In a small robot's gearbox, this gear takes the drive from the motor's pinion, turns it through 90 degrees and passes it on. It spins on a fixed steel pin, 2 mm across. Z runs along the pin, from the height of the motor's axis, in millimetres.

- Motor pinion: axis square to the pin and crossing it; 8 teeth, module 0.5, tip radius 2.63, root radius 1.5. Its teeth lie 4.4 to 8.7 from the pin's axis.
- Reduction at this mesh: 3.25.
- Next gear: 36 teeth, module 0.5, profile shift −0.35, Z −1.1 to 0.5, axis 11.17 away. Reduction there: 4.
- Running face below at Z −5.25.
- Another gear on the same pin must be kept at Z 2.95 or higher.
- 3,385 rpm; tooth forces 1 N from the motor and 3 N at the next gear.
- Both mating gears are acetal; greased.
- 6,000 a year.

The two ratios fix the counts: 8 x 3.25 = 26 face teeth and 36/4 = 9 pinion teeth. I mould both in one piece, in PA6, because nylon runs better on acetal than acetal on itself.

The face teeth stand between radii 6.2 and 7.5, around the 6.5 mm pitch radius. Their flanks lean more towards the outside, as a straight pinion demands, so the tips narrow to 0.16 mm at radius 7.5. That sets the outer limit. Tips at Z −1.65 and roots at Z −2.8 leave 0.15 mm or more to the pinion.

A pinion of only 9 teeth would be undercut, so it gets a profile shift of +0.35, which matches its mate, and a slightly shortened tip so that it doesn't end in a point. It overlaps the next gear by 0.5 mm at both ends.

The web is 1.2 mm thick. A slim nose above the pinion reaches Z 2.95 and spaces the other gear. The bore is 2.1 mm, for 0.1 mm of play.

The part in CadQuery (millimetres):

```python
"""Crown gear. A face gear: its teeth lean the more, the further out they meet the pinion."""

import math
import cadquery as cq

BEARING_PLAY = 0.1
MODULE, PRESSURE_ANGLE, DEDENDUM, BACKLASH = 0.5, 20, 1.35, 0.1
CROWN_TEETH = 26
CROWN_PINION = 9
SHIFT = 0.35
ADDENDUM = 0.9  # a full one would end in a point
PIN_D = 2
CROWN_Z = -5.2
IDLER_Z = -1.1
UPPER_Z = 3.1
FLOAT = 0.15
CROWN_WEB = 1.2
GEAR_FACE = 1.6
CROWN_TOOTH = [(6.2, 0.17, 0.47), (6.8, 0.15, 0.67), (7.5, 0.08, 0.84)]  # radius, and half the thickness there at tip and root


def polar(r, degrees):
    return r * math.cos(math.radians(degrees)), r * math.sin(math.radians(degrees))


def gear(plane, teeth, tooth_at):
    """An involute outline with round roots, and one tooth at that angle."""
    pressure, step = math.radians(PRESSURE_ANGLE), 360 / teeth
    pitch = MODULE * teeth / 2
    base, root, tip = pitch * math.cos(pressure), pitch + MODULE * (SHIFT - DEDENDUM), pitch + MODULE * (SHIFT + ADDENDUM)
    middle = (base + tip) / 2
    thick = MODULE * (math.pi / 2 + 2 * SHIFT * math.tan(pressure)) - BACKLASH / 2

    def flank(r, side, turn):
        roll = math.acos(min(base / r, 1))
        angle = thick / (2 * pitch) + math.tan(pressure) - pressure - math.tan(roll) + roll
        return polar(r, turn + side * math.degrees(angle))

    outline = plane.moveTo(*flank(base, -1, tooth_at))
    for turn in (tooth_at + k * step for k in range(teeth)):
        outline = (
            outline.threePointArc(flank(middle, -1, turn), flank(tip, -1, turn))
            .lineTo(*flank(tip, 1, turn))
            .threePointArc(flank(middle, 1, turn), flank(base, 1, turn))
            .threePointArc(polar(root, turn + step / 2), flank(base, -1, turn + step))
        )
    return outline.close()


inner, outer = CROWN_TOOTH[0][0] - 0.1, CROWN_TOOTH[-1][0] + 0.1
root, tip = -2.8, -1.65

sections = [
    cq.Wire.makePolygon(
        [cq.Vector(r, y, z) for y, z in ((-thick, root), (thick, root), (thin, tip), (-thin, tip))],
        close=True,
    )
    for r, thin, thick in CROWN_TOOTH
]
tooth = cq.Solid.makeLoft(sections, True)
teeth = (
    cq.Workplane("XY")
    .polarArray(0, 180 / CROWN_TEETH, 360, CROWN_TEETH)
    .eachpoint(lambda loc: tooth.moved(loc))
)

bottom = cq.Vector(0, 0, CROWN_Z)
pinion = gear(cq.Workplane("XY", origin=(0, 0, IDLER_Z - 0.5)), CROWN_PINION, 180).extrude(GEAR_FACE + 1)

crown = (
    cq.Workplane("XY", origin=(0, 0, CROWN_Z))
    .circle(outer)
    .extrude(root - CROWN_Z)
    .faces(">Z")
    .workplane()
    .circle(inner)
    .cutBlind(-(root - CROWN_Z - CROWN_WEB))
    .union(teeth)
    .union(cq.Workplane(obj=cq.Solid.makeCone(3.05, 2.95, IDLER_Z - 0.5 - CROWN_Z, bottom)))
    .union(cq.Workplane(obj=cq.Solid.makeCone(1.75, 1.68, UPPER_Z - FLOAT - CROWN_Z, bottom)))
    .union(pinion)
    .faces("<Z")
    .workplane(origin=(0, 0, CROWN_Z))
    .hole(PIN_D + BEARING_PLAY)
)

result = crown
```
